A bench press for caps has a head that swings on a fixed 50 mm kingpin, and this upright carries that pin above a 4 mm base plate. Measured up from the base plate and out from the pin's axis, the pin sits in a cap plate whose underside is at 365 mm and in a web inside the upright whose underside is at 265 mm; a 64 mm washer under the web is reached from below through a 90 mm hole. Two arms leave it at 40° to each side of the front, each with 5 mm side plates whose inner faces are 79 mm apart, two ribs run back from it to a beam plate 112 mm behind the axis, and pressing at 8 bar pulls the head up with 2,490 N at 376 mm radius; 150 are needed a year, for indoor use.

The pin needs two seats 100 mm apart, and the upright has to take 2,490 N x 0.376 m = 936 N m from them. I use a round S235 tube, because plates can meet it at any angle and the web simply drops inside.

A tube of 133 x 4 mm has a section modulus of 50,800 mm³, so it sees 936,000 / 50,800 = 18 MPa even without help from the arm plates. The arms set the diameter. Their two inner side plates run towards each other, and at 133 mm they reach the tube with 0.6 mm between them. On a 127 mm tube they would overlap by about 4 mm.

The 125 mm bore leaves 30 mm all round the washer. The tube is sawn square to 365 mm, welded into the frame and powder coated with it. It has no holes, since the screw is reached through its open foot.

The model, in OpenSCAD:

```openscad
// Column.

$fn = 192;

FOOT_H = 15;
BASE_T = 4;
BASE_TOP = FOOT_H + BASE_T;
COLUMN_D = 133;
COLUMN_WALL = 4;
COLUMN_TOP = 384;

eps = 0.01;

module tube() {
    height = COLUMN_TOP - BASE_TOP;
    difference() {
        cylinder(d = COLUMN_D, h = height);
        translate([0, 0, -eps])
            cylinder(d = COLUMN_D - 2 * COLUMN_WALL, h = height + 2 * eps);
    }
}

tube();
```
